This shaft takes the torque from a gearbox to a wheel hub and carries the wheel. Measure outward from the gearbox's middle.

- Gearbox: hollow shaft, bore 25, from -46 to 46, keyway for an 8 x 7 x 70 key.
- Two ball bearings 30 x 55 x 13, at 53 to 66 and 123 to 136. Shoulders in their housing part the outer rings, so your shaft must hold the inner rings from outside. The housing ends at 136.
- Hub: inner face at 152, bore 20, eight M6 screws on a 50 circle that reach 10.5 mm past that face.

Peak torque is 250 N m. At 167 the wheel brings 1,403 N upward, and in turns 842 N sideways at a radius of 240. Mud and water reach the outer end. 160 a year.

The bearings fix the order of the steps: everything inboard must pass through a 30 mm bore, so the shaft grows outward. It is turned from C45, the keyway is milled, the bearing seat is ground, and all but this seat is zinc plated.

- Gearbox end: 24.96 mm, with a keyway 4 mm deep. On a core of only 21 mm, 250 N m give 137 MPa of shear.
- Bearing seat: 30.01 mm, a light press. It is masked in the zinc bath, since 8 µm a side would raise the press from 10 to 26 µm; the housing covers it. A 36 mm land at 136 stops the outer bearing. A circlip groove of 28.6 mm, inboard of the inner bearing, leaves room for a 1 mm shim.
- Bending at the outer bearing: 1,403 x 0.0375 + 842 x 0.24 = 255 N m, or 96 MPa.
- Flange: 63 mm across and 14 mm thick, so the M6 screws stay within their threads. It turns 2 mm clear of the housing.
- A 19.96 mm pilot, 5 mm long, centres the hub.

CAD program (CadQuery, mm):

```python
"""Wheel shaft. Keyed into the gearbox's hollow shaft; its flange carries the hub on a pilot."""

import cadquery as cq

BALL_FIT = 0.01  # interference at ball bearings (M7, k5)
WHEEL_Y = 470  # from the vehicle's middle to the wheel's
RIM_DISC = 6
FRAME_W = 450
FRAME_Y = FRAME_W / 2
DRIVE_PAD_T = 15
CARRIER_T = 20
GEARBOX_FACE = 43
SPIGOT_L = 3
REGISTER_DEEP = SPIGOT_L + 1
GEARBOX_Y = FRAME_Y + DRIVE_PAD_T + CARRIER_T + GEARBOX_FACE
HOLLOW_BORE = 25
KEY_L = 70
KEY_W = 8
KEY_H = 7
KEY_IN = 4
WHEEL_AT = WHEEL_Y - GEARBOX_Y
HUB_FACE = WHEEL_AT - RIM_DISC / 2
HUB_T = 12
HUB_BORE = 20
HUB_SCREWS = 8
HUB_PCD = 50
SHAFT_FACE, SHAFT_FLANGE, SHAFT_FLANGE_T, SHAFT_PILOT_L, SHAFT_LAND = HUB_FACE - HUB_T, 63, 14, 5, 36
WHEEL_BEARING = (30, 55, 13)
WHEEL_CLIP = (28.6, 1.6, 1.5)
HOUSING_END = SHAFT_FACE - SHAFT_FLANGE_T - 2
WHEEL_BEARINGS_AT = (GEARBOX_FACE + 10, HOUSING_END - WHEEL_BEARING[2])
SHIM_T = 1

KEY_FLOOR, SHAFT_START = HOLLOW_BORE / 2 - KEY_IN, 2 - GEARBOX_FACE
WHEEL_CLIP_AT = WHEEL_BEARINGS_AT[0] - SHIM_T - 0.1 - WHEEL_CLIP[1]

journal, (groove, slot, _) = WHEEL_BEARING[0] + BALL_FIT, WHEEL_CLIP
edge = 0.5
key_end_r, journal_r, groove_r = (HOLLOW_BORE - 0.04) / 2, journal / 2, groove / 2
land_r, flange_r, pilot_r = SHAFT_LAND / 2, SHAFT_FLANGE / 2, (HUB_BORE - 0.04) / 2
shoulder = GEARBOX_FACE + REGISTER_DEEP
flange_back = SHAFT_FACE - SHAFT_FLANGE_T
pilot_end = SHAFT_FACE + SHAFT_PILOT_L

# Half section of the turned piece: (radius, z), outer corners chamfered
section = [
    (0, SHAFT_START),
    (key_end_r - edge, SHAFT_START),
    (key_end_r, SHAFT_START + edge),
    (key_end_r, shoulder),
    (journal_r - edge, shoulder),
    (journal_r, shoulder + edge),
    (journal_r, WHEEL_CLIP_AT),
    (groove_r, WHEEL_CLIP_AT),
    (groove_r, WHEEL_CLIP_AT + slot),
    (journal_r, WHEEL_CLIP_AT + slot),
    (journal_r, HOUSING_END),
    (land_r - edge, HOUSING_END),
    (land_r, HOUSING_END + edge),
    (land_r, flange_back),
    (flange_r - edge, flange_back),
    (flange_r, flange_back + edge),
    (flange_r, SHAFT_FACE - edge),
    (flange_r - edge, SHAFT_FACE),
    (pilot_r, SHAFT_FACE),
    (pilot_r, pilot_end - edge),
    (pilot_r - edge, pilot_end),
    (0, pilot_end),
]
shaft = cq.Workplane("XZ").polyline(section).close().revolve(360, (0, 0), (0, 1))

keyway = cq.Workplane("ZX").workplane(offset=KEY_FLOOR).slot2D(KEY_L, KEY_W).extrude(KEY_H)
shaft = shaft.cut(keyway)

shaft = (
    shaft.copyWorkplane(cq.Workplane("XY", origin=(0, 0, SHAFT_FACE)))
    .polarArray(HUB_PCD / 2, 22.5, 360, HUB_SCREWS)
    .hole(6, SHAFT_FLANGE_T)
)

result = shaft
```
